One of two side plates that hold a robot's wrist, this one carries the bearing opposite the drive and leads the cables to it. The origin is the wrist axis, x runs back along the forearm, and depths are from the plate's inner face. The bearing is 37 across and 7 wide and takes about 125 N; cables pass through its middle.

The forearm's root touches the inner face from x = 67.5 to 120. It has M3 threads at (80, ±28) and (104, ±28) and a 3 mm dowel at (97, 28). Cables come out of its slot, 47 high, between x = 67.5 and 114, and need a slack loop, 8 thick, round the axis. A screwed cover will hide them.

A 6 mm stop pin at (24, 0) takes 8 N m about the axis, and a 3 mm setting pin enters at (35, 0). The wrist turns 1 mm inside. The quantity is 50 a year.

I make it a tray: a 4 mm web with a 3.5 mm rim, 19 deep, milled from 6061 and painted. The end round the bearing is 8.5 thick. The seat there is 7.3 deep, 0.3 more than the bearing, so the joint's drive alone locates the wrist along its axis. A 34 mm way behind it leaves a lip for the outer ring and lets the cables in.

Over the thick end 10.5 mm stays free for the cable loop. A window from x = 69 to 109 lets the cables through from the root, and a thread beside it takes the screw of their clip.

The stop pin sees 8 / 0.024 = 333 N and is pressed 8 deep into a tongue, also 8.5 thick, which carries the setting pin's hole too. The bearing places the plate, so the dowel has a loose 3.2 hole and only clocks it. Six bosses in the rim take the cover's M2.5 screws.

CAD program (build123d, mm):

```python
"""Far fork. x and y are the brief's, but z = 0 is the middle of the forearm: the inner face lies at z = -34, and the rim ends at z = -53."""

import functools
import math
from collections import namedtuple
from dataclasses import dataclass
from build123d import *

ZERO = {"J1": 0, "J2": 0, "J3": 90, "J4": 0, "J5": 0, "J6": 0}
ZERO_PIN = 3
ZERO_AT = {"J1": (60, 90), "J2": (46, 45), "J3": (42, 320), "J4": (26, 180), "J5": (35, 90), "J6": (26, 0)}  # each joint's setting pin: radius and angle in one of the two parts that it joins; for J5, in the wrist
PITCH = {2.5: 0.45, 3: 0.5, 4: 0.7, 5: 0.8, 6: 1, 10: 1.5}
CLEARANCE = {2.5: 2.9, 3: 3.4, 4: 4.5, 5: 5.5, 6: 6.6}  # ISO 273, medium
COUNTERBORE = {2.5: 5, 3: 6, 4: 7.5, 5: 9.5}
COUNTERSINK = 2.24  # ISO 10642, times the thread
HEAD_SUNK = 0.3
LEAD_IN = 0.5
PRESS, SLIP = 0.02, 0.02  # a dowel's hole under and over its size
TRAY_CORNER = 7.5
SMALL_CORNER = 5.5
Stop = namedtuple("Stop", "pin length stands buffer buffer_l")  # a steel pin that stands so far up in a polyurethane sleeve, which runs in a groove
WRIST_STOP = Stop(6, 16, 8, 11, 8)
COVER_INSET = 3.5
CHEEK_WALL = 3.5
WEB = 4
BOSS_R = 4
FORK_R, FORK_END, FORK_CORNER, FORK_MID_SCREW = 35, 116.5, 12, 65.5
FORK_IN, FORK_OUT = 34, 53
ROOT_SCREWS = (80, 104)
CLOCKING_DOWEL = 97
ROOT_ROW = 28
FORK_HUB_R, FORK_PAD, FORK_TONGUE, FORK_WINDOW, WRIST_STOP_R = 22, 8.5, (40, 14), (89, 0, 40, 44), 24  # the tongue: long, wide
WRIST_LID_T = 9
Pivot = namedtuple("Pivot", "bore spigot tight seat collar outside width lid")  # the hollow stub and its thin-section ball bearing
WRIST_PIVOT = Pivot(bore=18, spigot=22, tight=0.06, seat=25, collar=28, outside=37, width=7, lid=WRIST_LID_T)  # 6805
FLOAT = 0.3  # behind each outer ring: the reducer's bearing alone holds the joint along its axis
CLIP_T = 1
CLIP_EAR = 4.5


def polar(radius, angle, centre=(0, 0)):
    return centre[0] + radius * math.cos(math.radians(angle)), centre[1] + radius * math.sin(math.radians(angle))


def above(points, z, frame=Location()):
    """Places on a face at height z that looks up."""
    return [frame * Pos(x, y, z) for x, y in points]


def below(points, z, frame=Location()):
    """Places on a face at height z that looks down."""
    return [frame * Pos(x, y, z) * Rot(180, 0, 0) for x, y in points]


@dataclass
class Holes:
    """Like holes; each runs down the z of its place. kind: clear, counterbored, countersunk, tapped, reamed, seat, flat or plain."""

    kind: str
    places: list
    size: float
    depth: float
    through: bool = True
    sink: float = 0
    pitch: float = 0

    def __post_init__(self):
        if self.kind == "counterbored":
            self.sink = self.sink or self.size + HEAD_SUNK
        if self.kind == "tapped":
            self.pitch = self.pitch or PITCH[self.size]

    @property
    def core(self):
        return round(self.size - self.pitch, 2)

    @property
    def drilled(self):
        return self.depth + 3 * self.pitch

    def seats(self, lift=0):
        """Where the heads bear, or what stands that far above them."""
        return [place * Pos(0, 0, lift - self.sink) for place in self.places]


def blind(kind, places, size, depth, **more):
    return Holes(kind, places, size, depth, through=False, **more)


DOWN = (Align.CENTER, Align.CENTER, Align.MAX)


def drill(table):
    """Cuts a table of holes in the part that is being built."""
    for h in table.values():
        with Locations(*h.places):
            if h.kind == "counterbored":
                CounterBoreHole(CLEARANCE[h.size] / 2, COUNTERBORE[h.size] / 2, h.sink, h.depth)
            elif h.kind == "countersunk":
                CounterSinkHole(CLEARANCE[h.size] / 2, COUNTERSINK * h.size / 2, h.depth, 90)
            elif h.kind == "seat":
                Cylinder(h.size / 2, h.depth, align=DOWN, mode=Mode.SUBTRACT)
                Cone(h.size / 2, h.size / 2 + LEAD_IN, LEAD_IN, align=DOWN, mode=Mode.SUBTRACT)
            else:
                Cylinder((CLEARANCE[h.size] if h.kind == "clear" else h.size) / 2, h.depth, align=DOWN, mode=Mode.SUBTRACT)
                if h.kind == "tapped" and not h.through:
                    Cylinder(h.core / 2, h.drilled, align=DOWN, mode=Mode.SUBTRACT)


class R(float):
    """The radius of an outline's corner; a plain number there is a chamfer."""


def outline(*corners):
    with BuildSketch() as shape:
        Polygon(*[c[:2] for c in corners], align=None)
        for x, y, size in (c for c in corners if len(c) > 2):
            (fillet if isinstance(size, R) else chamfer)(shape.vertices().sort_by_distance((x, y, 0))[0], float(size))
    return shape.sketch


def box_outline(x0, y0, x1, y1, radius=0):
    return outline(*[(x, y, R(radius)) if radius else (x, y) for x, y in ((x0, y0), (x1, y0), (x1, y1), (x0, y1))])


def window(x, y, length, width, radius=8):
    return box_outline(x - length / 2, y - width / 2, x + length / 2, y + width / 2, radius)


def discs(points, diameter):
    with BuildSketch() as shape:
        with Locations(*points):
            Circle(diameter / 2)
    return shape.sketch


def pocket(shape, corner, wall=0, bosses=(), within=None):
    """What a cutter can clear inside a shape's wall and round its bosses."""
    with BuildSketch() as room:
        add(shape)
        if wall:
            offset(amount=-wall)
        if within:
            add(within, mode=Mode.INTERSECT)
        for boss in bosses:
            add(boss, mode=Mode.SUBTRACT)
        offset(room.faces().sort_by(SortBy.AREA)[-1], -corner)
        offset(amount=corner)
    return room.sketch


def slab(shape, z0, z1, mode=Mode.ADD, plane=Plane.XY):
    """Extrudes a sketch between two heights, in the part that is being built."""
    extrude(plane.offset(z0) * shape, z1 - z0, dir=plane.z_dir, mode=mode)


def zero_point(joint, turn=0, centre=(0, 0)):
    """Where the zero pin stands; turn: from the link that ZERO_AT is given in to the other one."""
    return [polar(ZERO_AT[joint][0], ZERO_AT[joint][1] + turn, centre)]


def clip_screw(loop, heading, bore):
    """Where the screw of a cable clip stands, beside its loop."""
    return [polar(bore / 2 + CLIP_T + CLIP_EAR, heading + 90, loop)]


FORK_CLIP = ((58, 15), 180, 11)


def tray_room(shape, screws):
    return pocket(shape, TRAY_CORNER, CHEEK_WALL, [discs(screws, 2 * BOSS_R)])


def tray(shape, screws, pads, inner, outer, pad, side):
    """A cheek: a thin web, a rim with a boss at each cover screw, and pads where something is fixed. side: 1 near, -1 far."""
    room = tray_room(shape, screws)
    slab(shape, side * inner, side * outer)
    slab(room, side * (inner + (pad if pads else WEB)), side * outer, Mode.SUBTRACT)
    if pads:
        slab(pocket(room, SMALL_CORNER, bosses=pads), side * (inner + WEB), side * (inner + pad), Mode.SUBTRACT)


CHEEK_SCREWS = [(x, side * ROOT_ROW) for x in ROOT_SCREWS for side in (-1, 1)]
FAR_DOWEL = [(CLOCKING_DOWEL, ROOT_ROW)]  # the bearing locates the far fork, and this only clocks it
FORK_SCREW_R = FORK_R - COVER_INSET
FORK_COVER_SCREWS = [(-FORK_SCREW_R, 0), (FORK_END - COVER_INSET, 0)] + [(x, side * FORK_SCREW_R) for x in (0, FORK_MID_SCREW) for side in (-1, 1)]


@functools.cache
def fork_outline():
    with BuildSketch() as side:
        Circle(FORK_R)
        add(outline((0, -FORK_R), (FORK_END, -FORK_R, R(FORK_CORNER)), (FORK_END, FORK_R, R(FORK_CORNER)), (0, FORK_R)))
    return side.sketch


FAR_FORK_HOLES = {
    "cable way": Holes("plain", above([(0, 0)], -FORK_IN), WRIST_PIVOT.outside - 3, FORK_PAD),
    "bearing seat": blind("seat", above([(0, 0)], -FORK_IN), WRIST_PIVOT.outside + SLIP, WRIST_PIVOT.width + FLOAT),
    "root screws": Holes("clear", below(CHEEK_SCREWS, -FORK_IN - WEB), 3, WEB),
    "root dowel": Holes("plain", below(FAR_DOWEL, -FORK_IN - WEB), 3.2, WEB),
    "cover screws": blind("tapped", below(FORK_COVER_SCREWS, -FORK_OUT), 2.5, 6.5),
    "stop pin": Holes("reamed", above([(WRIST_STOP_R, 0)], -FORK_IN), WRIST_STOP.pin - PRESS, FORK_PAD),
    "clip screw": Holes("tapped", below(clip_screw(*FORK_CLIP), -FORK_IN - WEB), 3, WEB),
    "zero pin": Holes("reamed", above(zero_point("J5", ZERO["J5"] - 90), -FORK_IN), ZERO_PIN, FORK_PAD),
}

with BuildSketch() as pad:
    add(box_outline(-FORK_R, -FORK_R, FORK_HUB_R, FORK_R))
    add(box_outline(0, -FORK_TONGUE[1] / 2, FORK_TONGUE[0], FORK_TONGUE[1] / 2, 5))
with BuildPart() as fork:
    tray(fork_outline(), FORK_COVER_SCREWS, [pad.sketch], FORK_IN, FORK_OUT, FORK_PAD, -1)
    slab(window(*FORK_WINDOW), -FORK_IN - WEB, -FORK_IN, Mode.SUBTRACT)
    drill(FAR_FORK_HOLES)

result = fork.part
```
